This is the first gear in the drive of a small floor robot. It sits on the motor's shaft and turns a nylon crown gear at 3.2 to 1.

Measure from the motor's front face. The shaft is 2.0 mm in diameter, plain, and ends at 9 mm. A bearing boss covers the first 1.6 mm, and a bulkhead ends at 1.4 mm. The crown gear has 32 teeth of module 0.5 at 20 degrees, in a band from 6.7 to 8.0 mm. Its disc passes 3.45 mm from the shaft's axis. The crown's teeth will be shaped to roll on whatever tooth form you settle on.

The motor gives 0.8 mN m at 7,000 rpm and 3.3 mN m stalled, always in one direction. The gearbox is greased and closed for life, so the pinion must never slip or creep off. We need 100,000 a year.

A 3.2 to 1 ratio on 32 teeth means 10 teeth. So few would be badly undercut at 20 degrees, so I shift the profile outward by 0.3 module, which thickens the roots. The tips then reach 3.15 mm from the axis, 0.3 mm clear of the crown's disc.

The pinion is 5 mm long and sits flush with the shaft's end, from 4 to 9 mm. It covers the crown's band with at least 1 mm to spare at each end, and the length serves the grip.

The bore is 1.96 mm, a 0.04 mm press. Fresh, that gives about 29 MPa on 27 mm²; with friction of 0.15 at 1 mm radius it holds about 120 mN m. If creep leaves a quarter of that, it is still nine times the stall torque. Both ends of the bore are chamfered 0.3 mm, so either can go on first.

Moulded acetal runs well on nylon, and 1 mm of wall is left under the teeth.

The part in build123d (millimetres):

```python
"""Motor pinion. z = 0 is its end nearest the motor, 4 mm from the motor's front face; +z runs toward the shaft's end."""

import math
from build123d import *

DRAFT = 0.6
LEAD_IN = 0.3
MODULE, PRESSURE_ANGLE, SHIFT, THINNING = 0.5, 20, 0.3, 0.04
PINION_TEETH = 10
PINION_L = 5
PINION_PRESS = 0.04  # as the motor's maker asks; a ground core pin holds the bore within 0.02
MOTOR_SHAFT_D = 2


def lean(height, degrees=DRAFT):
    return abs(height) * math.tan(math.radians(degrees))


def polar(r, degrees):
    return r * math.cos(math.radians(degrees)), r * math.sin(math.radians(degrees))


def turned(*corners):
    """A solid of revolution about Z, from its (r, z) corners."""
    with BuildPart() as solid:
        with BuildSketch(Plane.XZ):
            Polygon(*corners, align=None)
        revolve(axis=Axis.Z)
    return solid.part


def bore(d, mouth, end, both=False, draft=0):
    """A hole with a lead-in at its mouth, or at both ends; with draft it is d across at half its depth."""
    step, taper = math.copysign(LEAD_IN, end - mouth), lean(end - mouth, draft) / 2
    far = [(d / 2, end - step), (d / 2 + LEAD_IN, end)] if both else [(d / 2 - taper, end)]
    return turned((0, mouth), (d / 2 + taper + LEAD_IN, mouth), (d / 2 + taper, mouth + step), *far, (0, end))


def involute(degrees):
    return math.tan(math.radians(degrees)) - math.radians(degrees)


def half_tooth(r, module, teeth, shift):
    """Half the angle, in radians, that an involute tooth fills at radius r."""
    base = module * teeth / 2 * math.cos(math.radians(PRESSURE_ANGLE))
    thick = module * (math.pi / 2 + 2 * shift * math.tan(math.radians(PRESSURE_ANGLE))) - THINNING
    return thick / (module * teeth) + involute(PRESSURE_ANGLE) - involute(math.degrees(math.acos(min(base / r, 1))))


def spur(teeth, z0, z1):
    """A toothed disc. Wheels have a tooth on +x and pinions a gap, so that they mesh along x as drawn."""
    pinion = teeth == PINION_TEETH
    shift = SHIFT if pinion else -SHIFT
    root, tip = MODULE * (teeth / 2 + shift - 1.25), MODULE * (teeth / 2 + shift + 1)
    flank = [(r, math.degrees(half_tooth(r, MODULE, teeth, shift))) for r in (root + (tip - root) * k / 4 for k in range(5))]
    pitch, edges = 360 / teeth, []
    for k in range(teeth):
        middle = (k + pinion / 2) * pitch
        rise, fall = ([polar(r, middle + side * half) for r, half in flank] for side in (-1, 1))
        edges += [Edge.make_spline(rise), Edge.make_three_point_arc(rise[-1], polar(tip, middle), fall[-1]), Edge.make_spline(fall[::-1]),
                  Edge.make_three_point_arc(fall[0], polar(root, middle + pitch / 2), polar(root, middle + pitch - flank[0][1]))]
    return Pos(Z=z0) * Solid.extrude(Face(Wire(edges)), (0, 0, z1 - z0))


with BuildPart() as pinion:
    add(spur(PINION_TEETH, 0, PINION_L))
    add(bore(MOTOR_SHAFT_D - PINION_PRESS, 0, PINION_L, both=True), mode=Mode.SUBTRACT)

result = pinion.part
```
